In a floor robot's dust bin, a flat filter plate of 98.5 x 100.5 mm with rounded corners lies 2 mm above a narrow step that runs round the inside of the wall, and this part must keep dust from slipping past between them at 500 Pa. The step's inner edge measures 95 x 97 mm and the wall above it 99 x 101 mm, all on the plate's centre; the filter housing under the plate comes to within 4.5 mm of the front edge of a 98 x 100 mm outline and 5.5 mm of its sides. The plate is lifted out and put back by hand after each run, and its lid can press on it with only a few newtons; 100,000 a year.

With only a few newtons to close a joint nearly 400 mm long, the seal has to be very soft. I use self-adhesive sponge 3 mm thick, squeezed by 1 mm into the 2 mm gap. At about 8 kPa over the 1.7 mm that lies on the step, the whole ring needs roughly 5 N.

The ring is cut from flat sheet, so a simple die makes it without a mould. It is 98.4 x 100.4 mm outside, which on paper leaves 0.05 mm to the plate's edge and 0.3 mm to the bin's wall on each side. Sponge that is die-cut and laid by hand varies by more than that, so the ring may brush the wall in places as the plate goes in; it is soft enough to give way there.

It is 3.2 mm wide, although the step supports only about half of that. The extra width gives the adhesive more hold on the plate and makes the ring easier to lay, and it still clears the filter housing. The rounded corners follow the plate, so the width stays constant all round.

CAD program (build123d, mm):

```python
"""Filter gasket; the plate's centre is at x = 0, y = 7, the front is toward +y, and z = 0 is the face that meets the step."""

from build123d import *

DRAFT = 1.0
FOAM = 3
GASKET_WIDTH = 3.2
BIN = (49, -43, 57)
BIN_CORNER = 8
GASKET_EDGE = 0.2


def outline(*corners):
    """A polygon; a third number rounds that corner."""
    points = [c[:2] for c in corners]
    if sum(a[0] * b[1] - a[1] * b[0] for a, b in zip(points, points[1:] + points[:1])) < 0:
        points.reverse()
    with BuildSketch() as sketch:
        Polygon(*points, align=None)
        for x, y, radius in (c for c in corners if len(c) > 2 and c[2] > 0.1):
            fillet(sketch.vertices().sort_by_distance((x, y, 0))[0], radius)
    return sketch.sketch


def oblong(x0, x1, y0, y1, radius=0):
    return outline((x0, y0, radius), (x1, y0, radius), (x1, y1, radius), (x0, y1, radius))


def duct(size, grow=0, radius=4):
    """A rounded opening, symmetric about x = 0, from its half width, rear and front."""
    half, rear, front = size
    return oblong(-half - grow, half + grow, rear - grow, front + grow, radius + grow)


def prism(sketches, start, end, angle=DRAFT, mode=Mode.ADD, plane=Plane.XY):
    """Extrudes sketches along the plane's normal from start to end, where they are narrower by the draft angle."""
    solids = []
    for face in (f for s in (sketches if isinstance(sketches, list) else [sketches]) for f in s.faces()):
        with BuildPart() as tool:
            extrude(plane.offset(start) * face, end - start, dir=plane.z_dir)
            if angle:
                sides = [f for f in tool.faces() if abs(f.normal_at().dot(plane.z_dir)) < 0.01]
                draft(sides, plane.offset(start), angle if end > start else -angle)
        solids.append(tool.part.solid())
    add(solids, mode=mode)


with BuildPart() as gasket:
    prism(duct(BIN, GASKET_EDGE, BIN_CORNER) - duct(BIN, GASKET_EDGE - GASKET_WIDTH, BIN_CORNER), 0, FOAM, 0)

result = gasket.part
```
